Spare rice seedlings ride in racks on both sides of a planting machine, one mat to a shelf. Each mat needs a tray from which a person can slide it on a flat scoop.

Datum: the middle of the tray's underside; x forward, y outward.

- The mat is 580 x 280 x 25 mm and weighs 7 kg wet. Its leaves stand 125 mm high.
- Two flat steel arms carry the tray, at x = −177 and 143. Each has screw holes at y = ±110 for 4.8 mm tapping screws.
- The rack's posts are 32 mm tubes at the same x as the arms, and their outer faces stand at y = −179. The next tray is 345 mm higher.
- Water must drain from under the mat.
- It is loaded from either end, and lives in sun, mud and jolts.
- The colour should match the machine's covers.
- Make 2,400 a year.

At 2,400 a year a mould pays, and polypropylene is tough, light and coloured right through. It must be a UV-stabilised grade, since plain polypropylene turns brittle in the sun. The tray is injection moulded with 3 mm walls and 3° of draft, so it leaves a plain two-part mould without slides.

It measures 670 x 340 mm at its 36 mm high rim, which leaves at least 25 mm round the mat for fingers. Each end has an opening about 290 mm wide that cuts 41 mm into the floor. It stops 2 mm from the mat's end, so a scoop up to 200 mm wide goes between the screw heads and straight under the roots, and the 280 mm wide mat slides out on it. An opening for the scoop alone, 145 mm wide, would keep the mat in, since the end walls beside it would stand 43 mm above the floor. To lift the mat over them is no way out: 70 mm of wet mat would hang free on each side of a 140 mm scoop. The wide opening leaves the mat 5 mm on each side, so one that has shifted in the jolts is first pushed back to the middle.

The end walls don't hold the mat in jolts, so an 8 mm zinc-plated steel rod does it at each end, at x = ±305 and 15 mm above the floor. It lies in 9 mm holes that are drilled through both long sides after moulding. The rod is 350 mm long up to its outer end, which is bent over as a handle, and a spring cotter through it just inside the outer side keeps it in. Cotter and rod are drawn out before the mat, the rod sideways and outward. Two rods with their cotters go on the parts list for each tray.

The middle of the floor is a lattice of 36 openings, each 34 x 40 mm. They drain the mat and save material. The floor stays solid at the four screw points, whose holes are drilled after moulding.

On each long side the rim rises to 60 mm as a grip. It also rises at the corners, to stiffen the sides where they hold the rods. The inner rim clears the rack's posts by 9 mm.

CAD program (FreeCAD, mm):

```python
"""Seedling tray."""

import math
import FreeCAD as App
import Part
from FreeCAD import Vector

SIDES = (-1, 1)
TAPPING_CLEAR = 5.5
UPRIGHT_X = (1340, 1660)
TRAY = (670, 340, 36)
TRAY_AT = (1517, 815)
TRAY_WALL = 3
TRAY_DRAFT = 3
TRAY_SCREW_Y = (-110, 110)
END_ROD_HOLE, END_RODS = 9, [(s * 305, TRAY_WALL + 15) for s in SIDES]  # in x and z; the 8 mm rods hold the mat in
X, Y, Z = Vector(1, 0, 0), Vector(0, 1, 0), Vector(0, 0, 1)


def tan(angle):
    return math.tan(math.radians(angle))


def grid(xs, ys):
    return [(x, y) for x in xs for y in ys]


def outline(corners):
    """A closed wire through corners (x, y) or (x, y, radius)."""
    arcs, ends = [], []
    for before, here, after in zip(corners[-1:] + corners[:-1], corners, corners[1:] + corners[:1]):
        p = Vector(here[0], here[1], 0)
        a, b = [(Vector(q[0], q[1], 0) - p).normalize() for q in (before, after)]
        r, half = here[2] if len(here) > 2 else 0, a.getAngle(b) / 2
        start, end = p + a * (r / math.tan(half)), p + b * (r / math.tan(half))
        ends.append((start, end))
        if r:
            middle = p + (a + b).normalize() * (r / math.sin(half) - r)
            arcs.append(Part.Arc(start, middle, end).toShape())
        else:
            arcs.append(None)
    edges = []
    for arc, here, after in zip(arcs, ends, ends[1:] + ends[:1]):
        if arc:
            edges.append(arc)
        edges.append(Part.LineSegment(here[1], after[0]).toShape())
    return Part.Wire(edges)


def oblong(x0, x1, y0, y1, r=0):
    return outline([(x0, y0, r), (x1, y0, r), (x1, y1, r), (x0, y1, r)])


def drafted(x0, x1, y0, y1, r, z0, z1):
    """An oblong block, full size at z0; it narrows toward z1."""
    d = abs(z1 - z0) * tan(TRAY_DRAFT)
    wide = oblong(x0, x1, y0, y1, r)
    narrow = oblong(x0 + d, x1 - d, y0 + d, y1 - d, r - d if r else 0)
    return Part.makeLoft([narrow.translated(Z * z1), wide.translated(Z * z0)], True, True)


def tray_screws():
    return grid([x - TRAY_AT[0] for x in UPRIGHT_X], TRAY_SCREW_Y)


def tray_block(inset, top):
    """The tray's outside or inside, drawn up to a height."""
    x, y = [size / 2 - inset + (top - TRAY[2]) * tan(TRAY_DRAFT) for size in TRAY[:2]]
    return drafted(-x, x, -y, y, 22 + y - TRAY[1] / 2, top, inset)


def tray_moulding():
    """A latticed floor in a rim that rises to a grip on each side and a lug at each corner; the ends are open for the mat on its scoop."""
    half, rim = TRAY[0] / 2, TRAY[2]
    tray = tray_block(0, rim + 30).cut(tray_block(TRAY_WALL, rim + 30))

    # side view in x and z, drawn flat and then stood up
    edge = [(half + 9, -1), (half + 9, rim + 10), (half - 50, rim + 10, 10), (half - 65, rim), (95, rim), (70, rim + 24, 12)]
    profile = outline(edge + [(-x, *rest) for x, *rest in edge[::-1]])
    side = Part.Face(profile.translated(Z * -200)).extrude(Z * 400)
    tray = tray.common(side.rotated(Vector(0, 0, 0), X, 90))

    tray = tray.cut([drafted(s * half - 45, s * half + 45, -147.5, 147.5, 20, rim + 11, -1) for s in SIDES])
    return tray.cut([drafted(x - 17, x + 17, y - 20, y + 20, 0, TRAY_WALL + 1, -1) for x in range(-105, 106, 42) for y in range(-120, 121, 48)])


def make_seedling_tray():
    screws = [Part.makeCylinder(TAPPING_CLEAR / 2, TRAY_WALL, Vector(x, y, 0)) for x, y in tray_screws()]
    rods = [Part.makeCylinder(END_ROD_HOLE / 2, 360, Vector(x, -180, z), Y) for x, z in END_RODS]
    return tray_moulding().cut(screws + rods)


result = make_seedling_tray()
Part.show(result)
```
